Below the first column of modules in a battery rack, an opening has to be closed so that nobody touches the cables behind it when the service doors are open; 400 a year, in a dry room. With the lowest left screw thread as datum, welded posts have M6 threads at 0 and 425 mm across and at 0, 115 and 230 mm up; the opening runs from 20 to 405 mm across and from 120 mm below to 262 mm above, and there is room from -20 to 436 mm across, where the next panel starts, and up to 290 mm. One 15 mm battery cable comes out at 156.5 mm across and 240 mm up, straight below its terminal, through a rubber grommet made for a 28 mm hole and with a groove 1.5 mm wide.

Nothing loads this cover but a hand, so a flat sheet is enough. It is DC01, laser cut and powder coated, and 1.5 mm thick to suit the grommet's groove.

At 443 mm wide it laps each post by 29 mm and stops 2 mm short of the next panel. Its height of 376 mm leaves a 3 mm slit at the top and at the bottom, too narrow for a finger.

Six holes take the M6 screws. They are 7.5 mm wide because welded posts don't stand exactly 425 mm apart, and each screw can shift by 0.75 mm.

The 28 mm cable hole lies directly under the terminal, so the cable rises without a sideways bend. That leaves 5 mm of sheet above the hole.

The model, in CadQuery:

```python
"""Wide blank. x runs from the rack's middle, z from the ground, and the posts' faces are y = 0; the lowest left screw thread lies at x = -657.5, z = 375."""

import cadquery as cq


def grid(us, vs):
    return [(u, v) for u in us for v in vs]


def pair(apart, middle=0):
    return (middle - apart / 2, middle + apart / 2)


def row(count, pitch, middle=0):
    return [middle + (k - (count - 1) / 2) * pitch for k in range(count)]


def span(ends):
    return ends[1] - ends[0]


def mid(ends):
    return (ends[0] + ends[1]) / 2


RACK_X = (9845, 11200)
COLUMN = 445
COLUMNS = row(3, COLUMN)
RACK_TUBE = 40
UPRIGHT_W = 60
RACK_HOLE = 7.5  # for M6 screws into welded uprights
RACK_W = span(RACK_X)
END_UPRIGHT_X = (RACK_W - RACK_TUBE) / 2
STUB_X, SCREW_IN = (-COLUMN / 2, 137.5), UPRIGHT_W / 2 - RACK_TUBE / 2  # screws lie SCREW_IN to each side of a wide upright's middle
BLANK_T, BLANK_Z, BLANK_SCREW_Z = 1.5, (258, 634), (375, 490, 605)
TERMINAL_SPOTS = grid(pair(112), [196])
PANEL_HOLE = 28
WIDE_BLANK_X = (-END_UPRIGHT_X, STUB_X[0] - SCREW_IN)
LEAD_HOLE = (COLUMNS[0] + TERMINAL_SPOTS[0][0], 615)

screw_x = WIDE_BLANK_X
screw_z = BLANK_SCREW_Z
holes = [LEAD_HOLE]

result = (
    cq.Workplane("XZ")
    .moveTo(mid(screw_x), mid(BLANK_Z))
    .rect(span(screw_x) + 2 * 9, span(BLANK_Z))
    .extrude(BLANK_T)
    .edges("|Y")
    .fillet(2)
    .faces("<Y")
    .workplane(origin=(0, 0, 0))
    .pushPoints(grid(screw_x, screw_z))
    .hole(RACK_HOLE)
    .pushPoints(holes)
    .hole(PANEL_HOLE)
)
```
